- Joins a small gearmotor's shaft to a robot car's wheel and carries that wheel.
- Datum: the motor's front face, measured outward along the shaft, in mm.
- Shaft: 3 across, ends at 10, with a flat from 1.5 to the end that leaves 2.5.
- Fixed screw heads round the shaft reach 2.2.
- Wheel: hexagon socket for 12 across flats, from 19.45 to its floor at 24.45. An M4 screw comes through that floor and reaches in to 19.45.
- Loads: 0.15 N m at motor stall; 15 N across the shaft at 24.
- The wheel comes off often, the shaft joint seldom. Hand tools only.
- Dry rooms and paving. 8,000 a year.

A 12 mm hexagon at one end suggests 12 mm hexagon bar: the drive faces come with the stock, and the neck is turned down from it. Free-cutting brass suits the small bores and threads.

The part is 21.85 mm long. It starts 0.4 mm outside the fixed screw heads and ends on the socket's floor. The hexagon is 8 mm long, of which 5 mm enters the wheel, and its end is chamfered to find the socket. The M4 thread is 8 mm deep for a screw that enters 5 mm.

The 3 mm bore is 9.5 mm deep and takes 7.4 mm of shaft. An M3 set screw, 4 mm from the end, presses on the flat. Its flat point is 2 mm across, so at stall the point's rim, 1 mm off centre, sees 150 / 1 = 150 N. The 9 mm neck leaves a 3 mm wall there, six pitches of thread.

The model, in CadQuery:

```python
"""Coupler. From the motor's end: 3 mm D-shaft with an M3 set screw, to a 12 mm wheel hexagon with M4.
z = 0 is the coupler's end at the motor, 2.6 outside the motor's front face; z points outward."""

import math
import cadquery as cq

WIDTH = 172.4
TYRE_W = 42.5
WHEEL_X = (WIDTH - TYRE_W) / 2
HUB_SEAT = 0.5
HUB_HEX = 12
MOTOR_FACE = 41
SHAFT_D = 3
CLAMP_FACE = 1.5
COUPLER_X = MOTOR_FACE + CLAMP_FACE + 1.1
COUPLER_L = WHEEL_X + HUB_SEAT - COUPLER_X
COUPLER_NECK, COUPLER_HEX_L, COUPLER_BORE_L, COUPLER_TAP_L, SET_SCREW_AT, BREAK = 9, 8, 9.5, 8, 4, 0.4

neck_l, corner = COUPLER_L - COUPLER_HEX_L, HUB_HEX / math.sqrt(3)
lead = corner - HUB_HEX / 2 + 0.2
turned = [
    (SHAFT_D / 2 + BREAK, 0),
    (COUPLER_NECK / 2 - BREAK, 0),
    (COUPLER_NECK / 2, BREAK),
    (COUPLER_NECK / 2, neck_l),
    (corner + 0.1, neck_l),
    (corner + 0.1, COUPLER_L - lead - 0.1),
    (corner - lead, COUPLER_L),
    (2, COUPLER_L),
    (2, COUPLER_L - COUPLER_TAP_L),
    (3.3 / 2, COUPLER_L - COUPLER_TAP_L),
    (3.3 / 2, COUPLER_BORE_L),
    (SHAFT_D / 2, COUPLER_BORE_L),
    (SHAFT_D / 2, BREAK),
]
profile = cq.Workplane("XZ").polyline(turned).close().revolve(360, (0, 0, 0), (0, 1, 0))
set_screw = cq.Workplane("XZ").center(0, SET_SCREW_AT).circle(3 / 2).extrude(-COUPLER_NECK)

coupler = (
    cq.Workplane("XY")
    .polygon(6, 2 * corner)
    .extrude(COUPLER_L)
    .intersect(profile)
    .cut(set_screw)
)

result = coupler
```
